One leg of a robot's bridge joins the base's side to the end of a beam. Both neighbours face its inner side, and the beam is 105 mm deep. Positions are given as distance behind the beam's front and height above the bench, in mm. M6 threads in the base lie at 44 and 94.5, heights 40 and 95; in the beam at the same depths, heights 371.5 and 456. Pins of 4 mm stand out 4 mm at (70, 40) and (18, 95) from the base, and at (30, 443) and (72, 370) from the beam. The beam is lowered over the base with both legs on it, so the base's pins are pressed in afterwards, from outside through the leg. Motor cables leave the base through a 25 mm hole at (67, 67) and enter the beam at (67, 448); they must be hidden. Where they pass into and out of the leg, rubber grommets for 20 mm holes guard them. The beam's top is at 465. A 3 mm cap closes each end of the leg, with two M3 screws at depths 5 and 83; the upper cap lies level with the beam's top, and the leg's lower end is at 23. A sheet cover hides the upper screw heads and needs four M3 threads in the outer side, at depths 12 and 93, heights 392 and 432. The beam's front cover needs two M4 threads in the leg's front, 6.5 outside its middle, at heights 397 and 427. Cross moves load the leg sideways with 31 N, and sway should stay near 0.01 mm. Output: 300 a year.

Hiding the cables calls for a hollow leg, and a constant section over 439 mm suits extrusion in 6063-T6. The section is 25 × 105 mm with 4 mm walls and three inner ribs.

Bending across the thin way decides the thickness. With I of about 102,000 mm⁴, 31 N over the free 277 mm moves the top by F L³ / (12 E I) = 0.008 mm.

Screws through both walls would squeeze the hollow section. Instead, 11 mm holes in the outer wall let the M6 heads pass and clamp the inner wall alone. Two 6 mm holes beside them let the base's pins through. At height 456, round 11 mm holes would leave only 0.5 mm of metal below the leg's upper end, which would tear out in drilling. The heads there pass through two 11 mm wide notches instead, milled open to that end; the cap and the outer cover hide them. The ribs are spaced so that each column of screw heads has its own cell, and the cables have one 29 mm wide.

Of each pair of pins, one enters a round 4.02 mm hole. The other enters a slot 6 mm long that points at the first, so it sets only the angle and tolerates errors in spacing. These holes and slots are milled in one set-up and the others drilled in a jig, then the leg is anodised.

CAD program (FreeCAD, mm):

```python
"""Left upright. z runs up from its lower end, 23 above the bench; y runs back from the beam's front; the inner side looks toward +X."""

import FreeCAD as App
import Part
from FreeCAD import Vector

THIN_PLATE = 3.04
PITCH = {3: 0.5, 4: 0.7, 5: 0.8, 6: 1.0, 16: 1.5}
CLEARANCE = {3: 3.4, 4: 4.5, 5: 5.5, 6: 6.6}
COUNTERBORE = {3: 6, 4: 8, 5: 9.5, 6: 11}
EDGE_BREAK = 0.3  # on the edges of the access holes and notches, which a hand meets
DOWEL_SLIP = 4.02
DOWEL_SLOT, DOWEL_LEAD_IN = 2, 0.3  # a pin's room along its slot, and the chamfer at the mouth
FOOT_H = 15
BASE_W = 360
SIDE_RIBS = (25, 80)
BRIDGE_Y, BRIDGE_D, BRIDGE_TOP = 80, 105, 465
UPRIGHT_W, UPRIGHT_Z, UPRIGHT_WALL = 25, 23, 4
UPRIGHT_L = BRIDGE_TOP - THIN_PLATE - UPRIGHT_Z
UPRIGHT_CELLS, UPRIGHT_PORTS = [(4, 33), (37, 51), (55, 84), (88, 101)], (5, 83)
DUCT_Y = 67
DUCT_Z = (67, 448)
DUCT_D = 20
BRIDGE_DOWELS, DOWEL_ACCESS = [(70, SIDE_RIBS[0]), (18, SIDE_RIBS[1])], 6
END_COVER_H, END_COVER_SCREWS = 100, (81, 40)
X_FLANGE_Y = 118
X_MOTOR_Z = 407
BEAM_W = (X_FLANGE_Y - BRIDGE_Y - BRIDGE_D, X_FLANGE_Y - BRIDGE_Y)
BEAM_PORTS = [(v, w) for v in (-49, 35.5) for w in (-6, -56.5)]
BEAM_DOWELS = [(-36, 8), (37, -34)]
COVER_SCREWS = 30
X_COVER_V, X_COVER_SCREW_U = -5, 199
DOWN = Vector(0, 0, -1)


def frame(origin, x_dir, z_dir):
    return App.Placement(origin, App.Rotation(x_dir, z_dir.cross(x_dir), z_dir, "ZXY"))


def on(side, level, spots):
    """Places on the face that looks toward side; the z of each points out of the metal."""
    k = "XYZ".index(side[1])
    normal = Vector(*[(1 if side[0] == "+" else -1) * (i == k) for i in range(3)])
    turn = App.Rotation(Vector(0, 0, 1), normal)
    return [App.Placement(Vector(*spot[:k], level, *spot[k:]), turn) for spot in spots]


def grid(pitch, count=(2, 2), centre=(0, 0)):
    return [(centre[0] + (i - (count[0] - 1) / 2) * pitch[0], centre[1] + (j - (count[1] - 1) / 2) * pitch[1]) for i in range(count[0]) for j in range(count[1])]


def shifted(spots, by):
    return [(x + by[0], y + by[1]) for x, y in spots]


def placed(tool, at):
    return [tool.transformed(place.toMatrix()) for place in at]


def plain(at, d, thickness):
    return placed(Part.makeCylinder(d / 2, thickness, Vector(), DOWN), at)


def countersunk(at, d, thickness, lead_in):
    r = d / 2 + lead_in
    return plain(at, d, thickness) + placed(Part.makeCone(r, 0, r, Vector(), DOWN), at)


def deburred(at, d, thickness):
    return countersunk(at, d, thickness, EDGE_BREAK)


def reamed(at, d, thickness):
    return countersunk(at, d, thickness, DOWEL_LEAD_IN)


def clearance(at, m, thickness):
    return plain(at, CLEARANCE[m], thickness)


def tapped(at, m, thread, through=False):
    """Blind holes are drilled three pitches past the thread."""
    tools = plain(at, m, thread)
    if not through:
        d, depth = m - PITCH[m], thread + 3 * PITCH[m]
        tools += plain(at, d, depth)
        tools += placed(Part.makeCone(d / 2, 0, 0.3 * d, Vector(0, 0, -depth), DOWN), at)
    return tools


def drill(shape, table):
    for tools in table.values():
        for tool in tools:
            shape = shape.cut(tool)
    return shape


def bar(x0, x1, y0, y1, r):
    box = Part.makeBox(x1 - x0, y1 - y0, UPRIGHT_L, Vector(x0, y0, 0))
    return box.makeFillet(r, [e for e in box.Edges if abs(e.Length - UPRIGHT_L) < 1e-6])


def upright_section():
    section = bar(-UPRIGHT_W / 2, UPRIGHT_W / 2, 0, BRIDGE_D, 1)
    for y0, y1 in UPRIGHT_CELLS:
        section = section.cut(bar(UPRIGHT_WALL - UPRIGHT_W / 2, UPRIGHT_W / 2 - UPRIGHT_WALL, y0, y1, 0.8))
    for y in UPRIGHT_PORTS:
        section = section.fuse(Part.makeCylinder(4, UPRIGHT_L, Vector(0, y, 0)))
    return section.removeSplitter()


def slot(at, x0, x1, d):
    """A slot through the wall, with its end centres at x0 and x1 along the x of its place."""
    r = d / 2
    outline = [
        Part.LineSegment(Vector(x0, -r, 0), Vector(x1, -r, 0)),
        Part.Arc(Vector(x1, -r, 0), Vector(x1 + r, 0, 0), Vector(x1, r, 0)),
        Part.LineSegment(Vector(x1, r, 0), Vector(x0, r, 0)),
        Part.Arc(Vector(x0, r, 0), Vector(x0 - r, 0, 0), Vector(x0, -r, 0)),
    ]
    face = Part.Face(Part.Wire([curve.toShape() for curve in outline]))
    return face.extrude(Vector(0, 0, -UPRIGHT_WALL)).transformed(at.toMatrix())


def mouth(shape, at, reach):
    """Edges on the face of the place, with their centres within reach of it."""
    return [e for e in shape.Edges if abs(e.CenterOfMass.x - at.Base.x) < 1e-4 and e.CenterOfMass.distanceToPoint(at.Base) < reach]


UPRIGHT_DOWELS = [shifted(BRIDGE_DOWELS, (0, FOOT_H - UPRIGHT_Z)), [(BEAM_W[1] - w, X_MOTOR_Z - v - UPRIGHT_Z) for v, w in BEAM_DOWELS]]


def dowel_slots():
    """The first pin of a pair stands in a reamed hole; the second stands in a slot that points at the first, and only sets the angle."""
    return [frame(Vector(UPRIGHT_W / 2, *second), Vector(0, *second) - Vector(0, *first), Vector(1, 0, 0)) for first, second in UPRIGHT_DOWELS]


def bolt_notches():
    """Access to the two uppermost bolts is open to the upper end, where round holes would leave a sliver; x points up."""
    return [frame(Vector(-UPRIGHT_W / 2, BEAM_W[1] - w, X_MOTOR_Z - v - UPRIGHT_Z), Vector(0, 0, 1), Vector(-1, 0, 0)) for v, w in BEAM_PORTS[:2]]


def upright_holes():
    outer, inner = "-X", "+X"
    heights = [FOOT_H + z for z in SIDE_RIBS] + [X_MOTOR_Z - v for v, _ in BEAM_PORTS[::2]]
    bolts = [(BEAM_W[1] - w, z - UPRIGHT_Z) for z in heights for _, w in BEAM_PORTS[:2]]
    cover = grid((0, COVER_SCREWS), (1, 2), ((BASE_W + UPRIGHT_W) / 2 - X_COVER_SCREW_U, X_MOTOR_Z - X_COVER_V - UPRIGHT_Z))
    face = -UPRIGHT_W / 2
    return {
        "dowels": reamed(on(inner, -face, [first for first, _ in UPRIGHT_DOWELS]), DOWEL_SLIP, UPRIGHT_WALL),
        "dowel access": deburred(on(outer, face, UPRIGHT_DOWELS[0]), DOWEL_ACCESS, UPRIGHT_WALL),
        "bolts": clearance(on(inner, -face, bolts), 6, UPRIGHT_WALL),
        "bolt access": deburred(on(outer, face, bolts[:4] + bolts[6:]), COUNTERBORE[6], UPRIGHT_WALL),  # the uppermost two have notches
        "end cover": tapped(on(outer, face, grid(END_COVER_SCREWS, centre=(BRIDGE_D / 2, UPRIGHT_L - END_COVER_H / 2))), 3, UPRIGHT_WALL, True),
        "X cover": tapped(on("-Y", 0, cover), 4, UPRIGHT_WALL, True),
        "upper cap": tapped(on("+Z", UPRIGHT_L, [(0, y) for y in UPRIGHT_PORTS]), 3, 8),
        "lower cap": tapped(on("-Z", 0, [(0, y) for y in UPRIGHT_PORTS]), 3, 8),
        "cable ways": plain(on(inner, -face, [(DUCT_Y, z - UPRIGHT_Z) for z in DUCT_Z]), DUCT_D, UPRIGHT_WALL),
    }


upright = upright_section()
for at in dowel_slots():
    upright = upright.cut(slot(at, -DOWEL_SLOT / 2, DOWEL_SLOT / 2, DOWEL_SLIP))
    upright = upright.makeChamfer(DOWEL_LEAD_IN, mouth(upright, at, 0.7 * DOWEL_SLIP))
for at in bolt_notches():
    upright = upright.cut(slot(at, 0, 2 * COUNTERBORE[6], COUNTERBORE[6]))  # runs out past the upper end
    upright = upright.makeChamfer(EDGE_BREAK, mouth(upright, at, 0.7 * COUNTERBORE[6]))  # on the outer side
upright = drill(upright, upright_holes())

result = upright
Part.show(result)
```
